Please design the upright that closes one end of a long wall frame on a cutting table. The frame is welded and 520 mm high. Its top and bottom rails are 50 mm square tube with 2 mm walls, cut at 45 degrees where they meet the post.

Take the middle of the post's height as datum. An end wall is pulled against the post's inner face by two M10 bolts, 192 mm above and below the datum, on the post's centre line. Each bolt runs in a steel sleeve of 20 mm outside diameter, which goes right through the post and is welded in. The post must not collapse when these bolts are pulled tight. The end wall hangs about 250 N on each corner.

The end wall lies flat on the post and on the ends of the rails, so the inner face must be flush with them. The shop is dusty and the frame is painted after welding. We need 60 a year.

The load is small. What matters is a corner that welds up flush and stands the bolts' clamping.

I use the rails' own section, S235 tube 50 x 50 x 2 mm, sawn from stock length. Both ends are mitred at 45 degrees, which leaves 520 mm on the side at the very end of the frame and 420 mm on the side that looks along the rails. The inner face, which takes the end wall and the bolts, lies between these two. The mitres close the tube ends, so no open end collects dust and no cap is needed.

Two holes of 20.1 mm go through both walls at ±192 mm. They give the 20 mm sleeves 0.1 mm of play for welding. The sleeves carry the clamping force from face to face, so a 2 mm wall is enough; without them the bolts would draw the walls together.

The holes are drilled in a jig, because they must line up with those of the end wall. The mitred edges stay square, as they disappear in the weld.

The model, in OpenSCAD:

```openscad
// Corner post, lying along x with the middle of its height at x = 0; its inner face, against the end wall, is at +z.

$fn = 96;
eps = 1;

RIM_Z = 540;
SILL_Z = 20;
TUBE = 50;
TUBE_WALL = 2;
TUBE_R = 4;
WALL_H = RIM_Z - SILL_Z;
CORNER_BOLT = 192;  // above and below the middle of the wall
POST_SLEEVE = [11, 20];

module rounded_rectangle(width, height, r) {
    offset(r = r)
        square([width - 2 * r, height - 2 * r], center = true);
}

// Rectangular tube along x; mitres leave its long side at +y.
module mitred_tube(length, width, height) {
    mid = (length - width) / 2;
    y = width / 2 + eps;
    intersection() {
        rotate([90, 0, 90])
            linear_extrude(length + 2 * eps, center = true)
                difference() {
                    rounded_rectangle(width, height, TUBE_R);
                    rounded_rectangle(width - 2 * TUBE_WALL, height - 2 * TUBE_WALL, TUBE_R - TUBE_WALL);
                }
        linear_extrude(height + 2 * eps, center = true)
            polygon([[-mid + y, -y], [mid - y, -y], [mid + y, y], [-mid - y, y]]);
    }
}

module corner_post() {
    difference() {
        mitred_tube(WALL_H, TUBE, TUBE);
        for (s = [-1, 1])
            translate([s * CORNER_BOLT, 0, 0])
                cylinder(d = POST_SLEEVE[1] + 0.1, h = TUBE + 2 * eps, center = true);
    }
}

corner_post();
```
